40,000 shafts a year are needed to carry torque from a dry gearmotor out into pool water. Distances run along the shaft from the machine's middle plane.

The gearmotor's face is at 110, with a pilot that stands 2.5 mm proud. Its 8 mm output shaft ends at 124.5 and has a flat 3 mm from the axis, starting 2.8 mm from the face. Two 12 x 22 x 7 lip seals sit between 113.5 and 127.5. Outside them come a cam from 131 to 139, on one shaft of each pair, and a pinion hub from 139.5 to 155. Both have 12 mm bores with a flat 4.5 mm from the axis, and an M4 screw in the shaft's end holds the pinion. The pinion's hub runs in a bearing.

Torque is 1.8 N m, about 3.2 at peak, at 110 rpm both ways. A cover stops the shaft from moving outward; inward it needs a stop of its own. The water is chlorinated or salt.

One end must fit over a D shaft, in a blind hole with a flat. Cutting that shape would be slow and leave chips in the bottom. Cold heading forms the socket and the outer flat in 316 stainless, which stands pool water, and at this number the tools pay.

The shaft is 42 mm long, from 113 to 155, and 12 mm across to suit the seals. The socket is 11.5 mm deep, so its floor stops on the end of the motor's shaft and leaves 0.5 mm to the pilot. Its mouth is chamfered for assembly.

Round the socket the wall is almost 2 mm. At 3.2 N m the shear there is 3200 x 6 / 1620 = 12 MPa.

The outer flat starts at 130.5, clear of both seals. The seal track is plunge-ground, which leaves no spiral marks to pump water past the lips. The end is tapped M4, 11 mm deep.

The model, in CadQuery:

```python
"""Drive shaft."""

import math
import cadquery as cq

SHAFT_D, SHAFT_FLAT, SHAFT_IN, SHAFT_STEP, SHAFT_END, SHAFT_THREAD = 12, 4.5, 113, 130.5, 155, 11
SOCKET_D, SOCKET_FLAT, SOCKET_LEAD, TAP_DRILL, TAP_HOLE = 8.05, 3.03, 0.4, 3.3, 14
BOX_Y = 110
GEARMOTOR_SHAFT = 14.5
SOCKET_L = BOX_Y + GEARMOTOR_SHAFT - SHAFT_IN  # the drive shaft stops on the end of the gearmotor's shaft, clear of its pilot


def section(*points):
    """Half a section, as (radius, z), revolved about Z."""
    return cq.Workplane("XZ").polyline(points).close().revolve(360, (0, 0), (0, 1))


r, lead = SHAFT_D / 2, SOCKET_D / 2 + SOCKET_LEAD
shaft = section((0, SHAFT_IN), (r - 0.7, SHAFT_IN), (r, SHAFT_IN + 1.5), (r, SHAFT_END - 0.5), (r - 0.5, SHAFT_END), (0, SHAFT_END))

flat = (
    cq.Workplane("XY", origin=(SHAFT_FLAT, 0, SHAFT_STEP))
    .box(SHAFT_D, 2 * SHAFT_D, SHAFT_END, centered=(False, True, False))
)

half_flat = math.sqrt((SOCKET_D / 2) ** 2 - SOCKET_FLAT**2)
socket = (
    cq.Workplane("XY", origin=(0, 0, SHAFT_IN))
    .moveTo(SOCKET_FLAT, -half_flat)
    .threePointArc((-SOCKET_D / 2, 0), (SOCKET_FLAT, half_flat))
    .close()
    .extrude(SOCKET_L)
)
lead_l = lead - SOCKET_FLAT + 0.5
socket_lead = section((0, SHAFT_IN), (lead, SHAFT_IN), (lead - lead_l, SHAFT_IN + lead_l), (0, SHAFT_IN + lead_l))

tap_hole = section(
    (0, SHAFT_END),
    (4 / 2, SHAFT_END),  # M4
    (4 / 2, SHAFT_END - SHAFT_THREAD),
    (TAP_DRILL / 2, SHAFT_END - SHAFT_THREAD),
    (TAP_DRILL / 2, SHAFT_END - TAP_HOLE),
    (0, SHAFT_END - TAP_HOLE - TAP_DRILL / 2 / math.tan(math.radians(59))),
)

result = shaft.cut(flat).cut(socket).cut(socket_lead).cut(tap_hole)
```
